Each leg of our toy elephant needs a piece that joins it to the driven shaft and carries it in the side of the body. All distances run outward from the toy's middle plane, along the shaft.

- Shaft: steel hexagon, 5 mm across flats, ending at 33.5 mm.
- Gearbox and sensor: near the shaft they end at 16.5 mm.
- Body side: an 11.24 mm bore from 31.5 to 35 mm, in a boss whose inner face is at 31 mm. The part turns here and must not pull out through it.
- Leg: a hexagon socket from 35.6 to 42.6 mm, 9.1 mm across flats at its floor and 9.22 mm at its mouth. Its floor is 2.4 mm thick with a 2.6 mm hole on the axis. The leg must come off for service.

One leg may take the whole 0.85 N m when a child twists it, and 25 N upward at 50 mm. Dry indoor use; 240,000 a year.

It turns in an ABS bore without a bearing, so I mould it in acetal.

From inside to outside it is a socket, a flange, a journal and a hexagon. The socket reaches in to 19 mm and takes the last 14.5 mm of the shaft. It is 4.91 mm across flats at its floor and opens toward its mouth, so the shaft enters easily and ends tight. A 15 mm flange ends at 30.8 mm, 0.2 mm inside the body's boss, and stops the hub from leaving. The 11 mm journal has 0.12 mm of play a side.

The outer hexagon, 7 mm long, drives the leg. It tapers from 9.12 mm across flats at its root to 9 mm at its end, as the leg's socket does, with 0.05 mm of play a side. At 0.85 N m its shear stress is 850/(0.188 x 9³) = 6 MPa. The 25 N load, 14.4 mm outside its root, adds about 5 MPa in bending.

A 1.9 mm hole on the axis takes a 2.3 x 8 tapping screw through the leg's floor, with 5.6 mm of thread.

CAD program (CadQuery, mm):

```python
"""Leg hub. Z as on the left end of the shaft: socket, thrust flange, journal in the torso, hexagon in the leg."""

import math
import cadquery as cq

PILOT_D = 1.8
FLANK = 35
SHAFT_FLATS = 5
LEG_SHAFT_HALF = 33.5
HUB_D, HUB_FLATS, HUB_DEPTH = 11, 9, 7


def tan(degrees):
    return math.tan(math.radians(degrees))


def hexagon(z0, flats0, z1, flats1):
    """A hexagonal prism from z0 up to z1, with its size across flats at each end."""
    return (
        cq.Workplane("XY", origin=(0, 0, z0))
        .polygon(6, 2 * flats0 / math.sqrt(3))
        .workplane(offset=z1 - z0)
        .polygon(6, 2 * flats1 / math.sqrt(3))
        .loft(ruled=True)
    )


r, face = HUB_D / 2, FLANK + 0.6
top = face + HUB_DEPTH

hub = (
    cq.Workplane("XZ")
    .polyline([(0, FLANK - 16), (r - 0.9, FLANK - 16), (r - 0.8, FLANK - 5.7), (r + 2, FLANK - 5.7), (r + 2, FLANK - 4.2),
               (r, FLANK - 4.2), (r, face - 0.3), (r - 0.3, face), (0, face)])
    .close()
    .revolve(360, (0, 0), (0, 1))
)
hub = hub.union(hexagon(face, HUB_FLATS + 0.12, top, HUB_FLATS + 0.12 - 2 * HUB_DEPTH * tan(0.5)))

socket_flats = SHAFT_FLATS - 0.09
socket_depth = LEG_SHAFT_HALF - (FLANK - 17)
socket = hexagon(FLANK - 17, socket_flats + 2 * socket_depth * tan(0.55), LEG_SHAFT_HALF, socket_flats)
lead_in = hexagon(FLANK - 16, SHAFT_FLATS + 0.8, FLANK - 15.5, SHAFT_FLATS - 0.2)

pilot_r = (PILOT_D + 0.1) / 2
pilot_depth = top - (LEG_SHAFT_HALF - 1)
pilot = cq.Workplane(obj=cq.Solid.makeCone(
    pilot_r, pilot_r - pilot_depth * tan(0.55), pilot_depth, cq.Vector(0, 0, top), cq.Vector(0, 0, -1)))

result = hub.cut(socket).cut(lead_in).cut(pilot)
```
